The front roller of a robot vacuum turns on a short axle that the owner snaps out of its fork, roller and all, to remove hair. Measured from the roller's middle, the fork's two cheeks lie between 6.8 and 9.0 mm on each side, with 5 mm of free space beyond them. Each cheek has a 2.02 mm seat that opens downward past a sprung jaw. The roller's bore is 3.2 mm and 13.2 mm long. The axle must not creep sideways out of the cheeks. The load is up to 9 N, on floors that are sometimes damp, and snapping the roller out takes a pull of about 25 N. One machine takes one axle, so 200,000 a year.

The seats want 2 mm ends and the roller's bore suits 3 mm, and that difference also solves the creep. The middle is 3 mm across for 13 mm of length, then tapers to 2 mm at the cheeks' inner faces. The shoulders keep the axle between the cheeks, with no clip that an owner could lose.

It ends flush with the cheeks, 18 mm long overall, so hair finds no stub to wind round. The last 0.2 mm is bevelled, so the ends aren't sharp.

As the machine rolls, each end carries 4.5 N. From the middle of a cheek to the thicker part is 1.4 mm, so the stress in the 2 mm section is 4.5 × 1.4/0.785 = 8 MPa, which is very low. The owner's pull of 25 N puts 12.5 N on each end, and 12.5 × 1.4/0.785 = 22 MPa is still very low.

Stainless steel 304 needs no plating against damp. I have it turned from 3 mm drawn bar on a sliding-head lathe, which cuts only the two ends, so about 15% of each axle's length of bar goes to swarf, besides the parting cut. At some 15 seconds each, a year's 200,000 take about 830 hours of one lathe. Cold heading from wire would be quicker, but drawing the ends down from 3 to 2 mm takes away 1 − (2/3)² = 56% of the section at a steep shoulder. An open die manages about 30%, and 304 hardens fast as it is worked.

The model, in OpenSCAD:

```openscad
// Caster pin. Its shoulders keep it between the cheeks.

$fn = 96;

PIN_D = 2;
CHEEK_XS = [6.8, 9];
CASTER_AXLE_D = 3;

module caster_pin_profile() {
    inner = CHEEK_XS[0];
    outer = CHEEK_XS[1];
    half = [
        [CASTER_AXLE_D / 2, inner - 0.3],
        [PIN_D / 2, inner],
        [PIN_D / 2, outer - 0.2],
        [PIN_D / 2 - 0.2, outer],
        [0, outer]
    ];
    polygon(concat(
        [for (i = [len(half) - 1 : -1 : 0]) [half[i][0], -half[i][1]]],
        half
    ));
}

module pin() {
    rotate_extrude() caster_pin_profile();
}

pin();
```
